- Throws a drive tray's handle open once its catch lets go, and holds it open.
- Datum: the handle's pivot; x rearwards.
- It sits on a 2.5 pin, in a plastic cup of 2.2 radius, between two steel cheeks 7.5 apart.
- Fixed side: a plastic floor at x = 6.1.
- Moving side: the inner face of a steel plate, 6.4 in front of the pivot with the handle shut. It turns 55° from shut to open.
- Handle and plate weigh about 14 g and hinge at the top; open, their weight hangs about 17 mm in front of the pivot.
- Closing must stay light: the hand has 15 N in all, 46 mm from the pivot, and needs about 5 of them for the connector.
- 200 swaps, but shut for years at up to 45 °C.
- Quantity: 300,000 a year.

A torsion spring fits round the pin and needs no other seat. I coil it from 0.5 mm stainless 301 wire at a mean diameter of 3.6 mm. That leaves 0.3 mm round the pin and 0.15 in the cup, and an index of 7 is easy to coil.

Eight turns at 0.6 mm pitch make it 5.3 mm long, well inside the cheeks. The rate is 193,000 × 0.0625 / (10.8 × 3.6 × 8) = 39 N·mm a turn, so shutting the handle adds about 6 N·mm. At the finger that is 0.13 N.

Two straight legs, 8.5 mm long, leave the coil at a tangent. One lies against the floor, the other against the steel plate. The program draws the spring free. Coiled to the shape it has with the handle open, it would not press there at all, and the handle would sag under its own 0.014 × 9.81 × 17 = 2.3 N·mm.

So the free coil has 60° less wrap than that. It presses with 39 × 60 / 360 = 6.5 N·mm open and about 12.4 shut, which is 0.27 N at the finger. Wound up shut, the coil draws in to 3.6 × 8 / 8.32 = 3.46 mm, which still leaves 0.23 round the pin. The wire sees 1.12 × 32 × 12.4 / (π × 0.125) = 1,130 MPa, some 55% of its strength. The front leg then stands up too far for the plate to catch, and must be held down while the handle goes on.

The part in CadQuery (millimetres):

```python
"""Lever spring, drawn free; in place, even the open handle keeps it wound up.

The origin is on the pivot, midway along the coil; z runs along the pin, and x points rearwards and 30° up.
"""

from math import asin, atan, cos, degrees, hypot, radians, sin
import cadquery as cq

WALL = 1.2
BACK = 11.5
FLOOR = BACK - WALL
PIVOT, OPEN = (4.2, 32.2), 55
LEVER_FRONT = -9
LEVER_WALL = 1.6
CAM_T = 1
CAM_X = LEVER_FRONT + LEVER_WALL
WIRE, COIL_R, COIL_PITCH, COILS, LEG = 0.5, 1.8, 0.6, 8, 8.5
PRELOAD = 60  # degrees by which the open handle winds up the free coil, to be held against its weight


def spring_legs():
    """Where the spring's legs leave its coil with the handle open, in degrees about the pivot from rearwards: one bears on the plastic floor, one on the handle's steel plate."""
    reach, lead = hypot(COIL_R, LEG), degrees(atan(COIL_R / LEG))
    floor, cam = (degrees(asin((gap - WIRE / 2) / reach)) for gap in (FLOOR - PIVOT[0], -CAM_X - CAM_T))
    return floor - lead, 180 - cam - OPEN + lead


def spring_wire():
    first, last = spring_legs()
    last -= PRELOAD
    height = COIL_PITCH * (COILS + (last - first) / 360)
    turn = radians(last - first)
    coil = cq.Wire.makeHelix(COIL_PITCH, height, COIL_R, center=cq.Vector(0, 0, -height / 2)).Edges()[0]
    start, end = coil.startPoint(), coil.endPoint()
    first_leg = cq.Edge.makeLine(start - cq.Vector(0, LEG, 0), start)
    last_leg = cq.Edge.makeLine(end, end + cq.Vector(-LEG * sin(turn), LEG * cos(turn), 0))
    return cq.Wire.assembleEdges([first_leg, coil, last_leg])


path = spring_wire()
foot = (COIL_R, -LEG, path.Edges()[0].startPoint().z)
spring = (
    cq.Workplane("XZ", origin=foot)
    .circle(WIRE / 2)
    .sweep(cq.Workplane(obj=path), isFrenet=True, transition="transformed")
)

result = spring
```
